Keep dust and splashes out of a greased ball bearing, and let old grease out when new grease is pumped in. That is the whole task of this lip.

It is carried by a fixed steel ring, 0.5 mm thick with a 58 mm bore, whose inner face is the datum. It runs on a ground steel land of 53 mm diameter, which extends 2.9 mm outward from the datum. During assembly it slides over the shaft ring's 52 mm end, past tapped holes, and must not touch them.

Inside, a ball cage turns 0.85 mm from the datum. Outside, a spinning disc has its inner face 3 mm away. The steel ring must stay bare beyond 64 mm diameter, where the mould holds it.

Speed is up to 3,000 rpm, in lithium grease at -10 to 80 °C. Quantity: 100,000 a year.

Nitrile suits lithium grease and this temperature range. I mould it straight onto the steel ring, bonded to the bore and to the outer face out to 62 mm, so no separate joint can leak.

The lip's free bore is 52.4 mm. It clears the 52 mm ring end by 0.2 mm a side, so the tapped holes can't cut it, and the 53 mm land then stretches it by 0.3 mm a side. That stretch alone keeps the contact, so there is no garter spring.

The lip is 0.8 to 0.9 mm thick and leans outward. Pressure from inside lifts it and lets spent grease go, while dirt from outside pushes it shut. Its edge sits 0.7 to 1.6 mm from the datum, well on the land. The heel reaches only 0.3 mm inward, clear of the cage. At 3,000 rpm the lip rubs at 8.3 m/s, so heat and wear need a test.

The model, in OpenSCAD:

```openscad
// Seal. The lip leans outward: it shuts against dirt, and lifts to let spent grease out.

$fn = 180;

land_d = 53;
carrier_t = 0.5;
carrier_id = 58;

// the rubber is bonded to the carrier's bore and outer face
bond_d = 62;
bond_t = 1;
heel = 0.3;

lip_d = land_d - 0.6;
lip_root = carrier_id / 2 - 1;
lip_rise = 0.7;
lip_t = 1;
lip_tip = 0.9;

bore = carrier_id / 2;
bond = bond_d / 2;
top = carrier_t + bond_t;

module seal() {
    rotate_extrude()
        polygon([
            [lip_d / 2, lip_rise],
            [lip_root, -heel],
            [bore - heel, -heel],
            [bore, 0],
            [bore, carrier_t],
            [bond, carrier_t],
            [bond, top],
            [bore, top],
            [lip_root, lip_t - heel],
            [lip_d / 2, lip_rise + lip_tip]
        ]);
}

seal();
```
